- Job: the short neck of a robot's tray gripper, between its mounting plate and its crossbar.
- Datum: the plate's front face, which stands upright; its centre is the axis. The plate is 125 mm across and 12 thick, with a 30 mm hole.
- Six M10 screw heads, 16 mm wide, stand on that face on a 100 mm circle and must stay free.
- The crossbar lies level, 48 mm in front of the face and centred on the axis. It is a 40 mm square tube, its corners rounded to 5 mm. Plate and bar are both stainless steel 304.
- Load at the plate: 285 N down and 105 N m of bending in the upright plane, from a 20 kg tray and the gripper. Allow double for hard stops.
- Cleaned daily with alkaline cleaner, next to food.
- 1,500 a year.

Both neighbours are 304 and the gripper is washed daily, so the stem is 304 too and is welded at both ends; there are no screws or gaps to collect dough. It is passivated after welding.

I saw it from box section, 50 × 40 mm with a 4 mm wall, to a length of 48 mm. The 40 mm side stands upright and matches the crossbar's height. The crossbar's rounded corners leave a groove along the stem's top and bottom walls, from 0.1 mm open at their inside to 5 at their outside. These walls carry the bending, so the weld must go through their full 4 mm and fill the groove flush. The 50 mm side lies level, which gives the joint more width against sideways swings.

The corners reach about 30 mm from the axis. The screw heads begin at 42, so a socket key still gets in.

Bending about the level axis meets a section modulus of about 7,200 mm³: 105 N m gives 15 MPa, and a hard stop 30. That is low, as it should be beside welds that see every cycle. Two square saw cuts are all the machining.

The part in build123d (millimetres):

```python
"""Fork stem, drawn on end: z = 0 is the plate's front face, z runs along the axis to the crossbar, and y points up."""

from functools import cache
from build123d import *

WRIST = 135
CROSSBAR_X = 215
CROSSBAR = 40
FORK_PLATE, FORK_WALL, STEM = 12, 4, 50


def box_tube(width, height, start, end):
    with BuildSketch(Plane.XY.offset(start)) as section:
        RectangleRounded(width, height, FORK_WALL + 1)
        RectangleRounded(width - 2 * FORK_WALL, height - 2 * FORK_WALL, 1, mode=Mode.SUBTRACT)
    extrude(section.sketch, end - start)


STEM_LENGTH = CROSSBAR_X - CROSSBAR / 2 - WRIST - FORK_PLATE


@cache
def make_fork_stem():
    with BuildPart() as stem:
        box_tube(STEM, CROSSBAR, 0, STEM_LENGTH)
    return stem.part


result = make_fork_stem()
```
